House a flipper's worm drive against the hull's wall and keep its grease in. Datum: axle centre and wall face.

- Wall: M5 screws from outside at ±39.5/±39.5 mm; 5 mm dowels, 4.5 mm proud, at ±26/62 mm. Six M5 threads for the axle's housing come through on a 90 mm circle; thread lock seals them, and the case's sealant must pass outside them.
- Worm wheel: 85.8 mm across, 14 mm wide, centred 33 mm from the wall. The clutch that holds it, 72 mm across, reaches from 22 to 54 mm. Its shaft's bearing, 25 × 37 × 7 mm, lies at 55 to 62 mm.
- Worm: level, 52.1 mm above the axle, 33 mm from the wall, in two 32 mm bearings, 86 mm over their outer faces. Motor and end cap have 32 × 3 mm pilots and four M4 on a 37.5 mm square.
- An angle sensor board, M3 at ±21 mm, sits 68 mm from the wall and must see the shaft's end.
- Shelf: 77 mm up, one M4, 12 mm from the wall.

The belly is 50.5 mm below. Beyond 52 mm from the wall, a motor leaves 48.7 mm to one side. Worst load: 80 N m on the wheel. 24 a year.

At 24 a year a casting's pattern and machining would not pay, so the case is milled from solid 6061-T6. Wheel room, bearing seat and sensor opening are bored from the wall side in one clamping, which keeps them on one axis.

The wheel room is 87 mm across. Below the axle the outside is round, 46 mm in radius: that leaves 2.5 mm of wall and clears the neighbouring motor. Only the last 12.5 mm widen into a rim with corners, where the lower screws need metal and the sealant needs width. The housing's threads lie 42.5 to 47.5 mm from the axle: they open 1 mm into the wheel room, hence the thread lock, and the rim, at least 49.5 mm in radius, leaves the sealant 2 mm outside them.

One 32 mm bore runs straight across for both worm bearings and both pilots. The thrust, 80 N m/40 mm = 2.0 kN, goes through a pilot into four M4 screws. The dowels, 52 mm apart, can take the whole torque at 80 N m/52 mm = 1.5 kN each.

An M6 hole above the worm fills the case and takes a plug. A round boss on the back carries the sensor board.

The part in FreeCAD (millimetres):

```python
"""Gear case. The axle is the z axis and y points up; z counts from the hull's middle, so the wall's face lies at z = 127 and the case reaches from there back to z = 59."""

import math
import FreeCAD as App
import Part
from FreeCAD import Vector

PITCH = {3: 0.5, 4: 0.7, 5: 0.8, 6: 1}  # ISO metric coarse
SEAT_GRIP = 0.02
DOWEL_D = 5
DOWEL_PROUD = 4.5
PIN_FIT = 0.02
BEARINGS = {"6908": (40, 62, 12), "6807": (35, 47, 7), "6805": (25, 37, 7), "6804": (20, 32, 7), "6704": (20, 27, 4), "6002": (15, 32, 9), "7002": (15, 32, 9),
            "608": (8, 22, 7)}
HULL_W = 270
WALL_T = 8
WALL_OUT = HULL_W / 2
WALL_IN = WALL_OUT - WALL_T
WORM_M = 2
WORM_D = 24
WORM_TEETH = 40
WORM_AT = 94
LEAD_ANGLE = math.degrees(math.asin(WORM_M / WORM_D))  # under 5 degrees: the worm holds the flipper
WORM_LEAD = math.pi * WORM_M / math.cos(math.radians(LEAD_ANGLE))
WORM_WHEEL_D = WORM_TEETH * WORM_LEAD / math.pi
WORM_Y = (WORM_D + WORM_WHEEL_D) / 2
CASE_HALF, CASE_TOP, CASE_BOSS, CASE_BACK, CASE_FLOOR, CASE_BOSS_D = 46, 77, 59, 68, 72, 52
CASE_POCKET_R, CASE_SIGHT_D, CASE_BLEND = 43.5, 33, 10.5
CASE_CORNER = 3
GEAR_RIM = (114.5, 49.5)
CASE_SCREWS = [(x, y) for x in (-39.5, 39.5) for y in (-39.5, 39.5)]
CASE_DOWELS = [(-26, 62), (26, 62)]
WORM_END_TAP = (7.1, 1.5)  # at the worm's ends: thread, and pitches of core hole under it
SHELF_SCREW_X = 115
MOTOR_HOLE = 18.75
MOTOR_PILOT = 32
MOTOR_HOLES = [(x * MOTOR_HOLE, y * MOTOR_HOLE) for x in (-1, 1) for y in (-1, 1)]
SENSOR_HOLE_X = 21
UP, DOWN = Vector(0, 0, 1), Vector(0, 0, -1)


def bored(places, way, d, depth):
    """Cylinders that start at the places and run along way."""
    return [Part.makeCylinder(d / 2, depth, place, way) for place in places]


def tapped(places, way, d, depth, pitches=2):
    """Blind thread, with the core hole so many pitches deeper."""
    return bored(places, way, d, depth) + bored(places, way, d - PITCH[d], depth + pitches * PITCH[d])


def on(points, z):
    return [Vector(x, y, z) for x, y in points]


def worm_end(side, points=((0, 0),)):
    """Points on the case's face at one end of the worm."""
    return [Vector(side * CASE_HALF, WORM_Y + y, WORM_AT + z) for y, z in points]


SENSOR_SCREWS = [(-SENSOR_HOLE_X, 0), (SENSOR_HOLE_X, 0)]
SHELF_TAP, GREASE_PLUG = [Vector(0, CASE_TOP, z) for z in (SHELF_SCREW_X, WORM_AT)]


def stretch(start, end, centre=None):
    """A straight edge, or the short way round the centre."""
    start, end = Vector(*start, 0), Vector(*end, 0)
    if centre is None:
        return Part.LineSegment(start, end).toShape()
    centre = Vector(*centre, 0)
    middle = (start - centre) + (end - centre)
    middle.normalize()
    return Part.Arc(start, centre + middle * start.distanceToPoint(centre), end).toShape()


def flipped(point):
    return point and (-point[0], point[1])


def case_outline(rim_r=0):
    """Round below, except at the rim, where the lower screws need corners."""
    inner = CASE_HALF - CASE_CORNER
    # right half from the top down: end of each stretch, and its centre if it is an arc
    path = [((inner, CASE_TOP), None),
            ((CASE_HALF, CASE_TOP - CASE_CORNER), (inner, CASE_TOP - CASE_CORNER))]
    if rim_r:
        a = CASE_HALF + CASE_BLEND
        b = math.sqrt((rim_r + CASE_BLEND) ** 2 - a ** 2)
        k = rim_r / (rim_r + CASE_BLEND)
        path += [((CASE_HALF, b), None),
                 ((a * k, b * k), (a, b)),
                 ((a * k, -b * k), (0, 0)),
                 ((CASE_HALF, -b), (a, -b)),
                 ((CASE_HALF, -inner), None),
                 ((inner, -CASE_HALF), (inner, -inner)),
                 ((b, -CASE_HALF), None),
                 ((b * k, -a * k), (b, -a))]
    else:
        path.append(((CASE_HALF, 0), None))

    right = [(p, q, c) for (p, _), (q, c) in zip(path, path[1:])]
    left = [(flipped(q), flipped(p), flipped(c)) for p, q, c in reversed(right)]
    x, y = path[-1][0]
    bottom = Part.Arc(Vector(x, y, 0), Vector(0, -(rim_r or CASE_HALF), 0), Vector(-x, y, 0)).toShape()
    top = stretch((-inner, CASE_TOP), (inner, CASE_TOP))
    return Part.Face(Part.Wire([stretch(*s) for s in right] + [bottom] + [stretch(*s) for s in left] + [top]))


def case(*layers):
    """The hull's wall shuts it, on flange sealant. It is filled through its plug with semi-fluid grease up to the axle: the clutch runs in it, and the wheel carries it to the worm."""
    part = Part.makeCylinder(CASE_BOSS_D / 2, CASE_BACK - CASE_BOSS, Vector(0, 0, CASE_BOSS))
    for start, outline in ((CASE_BACK, case_outline()), *layers):
        part = part.fuse(outline.translated(Vector(0, 0, start)).extrude(Vector(0, 0, WALL_IN - start)))
    part = part.removeSplitter()

    holes = []
    for d, floor in ((2 * CASE_POCKET_R, CASE_FLOOR), (BEARINGS["6805"][1] - SEAT_GRIP, CASE_FLOOR - 7), (CASE_SIGHT_D, CASE_BOSS)):
        holes += bored(on([(0, 0)], WALL_IN), DOWN, d, WALL_IN - floor)
    holes += bored(worm_end(1), Vector(-1, 0, 0), MOTOR_PILOT, 2 * CASE_HALF)
    for side in (-1, 1):
        holes += tapped(worm_end(side, MOTOR_HOLES), Vector(-side, 0, 0), 4, *WORM_END_TAP)
    holes += tapped(on(CASE_SCREWS, WALL_IN), DOWN, 5, 8.5)
    holes += bored(on(CASE_DOWELS, WALL_IN), DOWN, DOWEL_D + PIN_FIT, DOWEL_PROUD + 2)
    holes += tapped(on(SENSOR_SCREWS, CASE_BOSS), UP, 3, 6)
    holes += tapped([SHELF_TAP], Vector(0, -1, 0), 4, 10)
    holes += bored([GREASE_PLUG], Vector(0, -1, 0), 6, CASE_TOP - WORM_Y)
    for hole in holes:
        part = part.cut(hole)
    return part.removeSplitter()


result = case((GEAR_RIM[0], case_outline(GEAR_RIM[1])))
Part.show(result)
```
